Needed: 120 a year, three in each precision turntable. The nut holds a keyed hub against the inner rings of the shaft's bearings.
- Shaft thread M45 x 1.5, 10 mm long, starting 0.5 mm beyond the hub's face.
- The hub's face is flat from 47 to 61 mm in diameter, but for its keyway, which is 6 mm wide and reaches out to a radius of 25.8 mm.
- In one place the nut sits in a recess 68 mm across, so no tool can reach it from the side. A ring with a bore of 66 mm is already fitted at the recess's mouth, and the nut must pass through it.
- In another, a fixed cover lies 10.5 mm from the hub's face, and the nut must turn clear of it.
- It must stay tight while the shaft reverses at up to 300 deg/s, and come off again for service without damage to the shaft.
- Its face must be true to the thread, or it would bend the shaft.

Everything about this nut has to work from its front face, since the recess hides its rim. Four holes of 4 mm, 5 deep, take a face pin spanner.

Two M3 set screws run through it lengthwise and press on the hub. They push the nut back against its own thread flanks and jam it there, without touching the shaft's thread. They sit on a radius of 26.25, in the middle of the nut's wall and over the flat part of the hub. If one stops over the keyway, more than half of its 2 mm tip still bears.

The outside is 60 mm, which leaves 4 mm all round in the recess and 3 mm in the ring at its mouth. At 9 mm wide it stays 1.5 mm short of the cover, and 8 mm set screws lie sunk in it.

It is turned from C45 and blackened. Thread and bearing face are cut in one chucking, which makes them square to each other.

The part in build123d (millimetres):

```python
"""Lock nut. Slim enough for the hub's recess. A face pin spanner turns it; two set screws against the hub jam its thread."""

import math
from dataclasses import dataclass
from build123d import *

PITCH = {2: 0.4, 3: 0.5, 4: 0.7, 5: 0.8, 6: 1.0, 8: 1.25, 10: 1.5}
POINT = 0.3  # height of a drill's point, in diameters
LEAD = 0.5  # lead-in chamfer of every bore and spigot


@dataclass(frozen=True)
class Holes:
    """Like holes in one face, whose z points out of the metal."""

    face: Plane
    at: list
    d: float
    depth: float
    blind: bool = False
    pitch: float = 0  # tapped
    reamed: bool = False
    counterbore: tuple = (0, 0)  # diameter, depth
    countersink: float = 0

    @property
    def drill_d(self):
        return round(self.d - self.pitch + 0.01, 1)

    @property
    def drill_depth(self):
        return self.depth + 3 * self.pitch * self.blind

    @property
    def seats(self):
        """Where the screws' heads bear."""
        return [self.face.location * Pos(u, v, -self.counterbore[1]) for u, v in self.at]


def tapped(face, at, size, depth, blind=True):
    return Holes(face, at, size, depth, blind, PITCH[size])


def top(z):
    return Plane.XY.offset(z)


def polar(r, angle):
    return r * math.cos(math.radians(angle)), r * math.sin(math.radians(angle))


def circle_of(count, r, start=0):
    return [polar(r, start + 360 * k / count) for k in range(count)]


def outline(points):
    """A polygon; a third number rounds that corner."""
    with BuildSketch() as sketch:
        with BuildLine():
            Polyline(*[p[:2] for p in points], close=True)
        make_face()
        for x, y, radius in (p for p in points if len(p) > 2):
            fillet(sketch.vertices().sort_by_distance((x, y, 0))[0], radius)
    face = sketch.face()
    return face if face.normal_at().Z > 0 else -face


def chamfered(profile):
    """The corners (r, z) of a turned profile; a third number chamfers that corner."""
    points = []
    for before, here, after in zip(profile[-1:] + profile, profile, profile[1:] + profile[:1]):
        corner = Vector(here[:2])
        cuts = [corner + (Vector(p[:2]) - corner).normalized() * here[2] for p in (before, after)] if len(here) > 2 else [corner]
        points += [(p.X, p.Y) for p in cuts]
    return points


def turn(profile):
    """Revolves a profile about z, in the piece that is being built."""
    revolve(Plane.XZ * outline(chamfered(profile)), Axis.Z)


def drill(*patterns):
    """Sinks holes into the piece that is being built; threads are plain, at their major diameter."""
    for holes in patterns:
        r, core = holes.d / 2, holes.drill_d / 2
        profile = [(0, 0), (r, 0), (r, -holes.depth)]
        if holes.countersink:
            profile[1:2] = [(holes.countersink / 2, 0), (r, r - holes.countersink / 2)]
        if holes.counterbore[0]:
            d, depth = holes.counterbore
            profile[1:2] = [(d / 2, 0), (d / 2, -depth), (r, -depth)]
        if holes.blind and holes.pitch:
            profile += [(core, -holes.depth), (core, -holes.drill_depth)]
        profile.append((0, -holes.drill_depth - POINT * holes.drill_d * holes.blind))
        with Locations(*[holes.face.location * Pos(u, v) for u, v in holes.at]):
            add(Solid.revolve(Plane.XZ * outline(profile), 360, Axis.Z), mode=Mode.SUBTRACT)


NUT_THREAD = 45
NUT_D = 60
NUT_WIDE = 9


def ring_profile(bore, d, start, stop, edge=LEAD):
    return [(bore / 2, start, edge), (d / 2, start, edge), (d / 2, stop, edge), (bore / 2, stop, edge)]


LOCK_NUT, NUT_MIDDLE = ring_profile(NUT_THREAD, NUT_D, 0, NUT_WIDE), (NUT_THREAD + NUT_D) / 4
LOCK_NUT_HOLES = [tapped(top(NUT_WIDE), circle_of(2, NUT_MIDDLE, 45), 3, NUT_WIDE, blind=False), Holes(top(NUT_WIDE), circle_of(4, NUT_MIDDLE), 4, 5, blind=True)]
profile = LOCK_NUT
holes = LOCK_NUT_HOLES

with BuildPart() as piece:
    turn(profile)
    drill(*holes)

result = piece.part
```
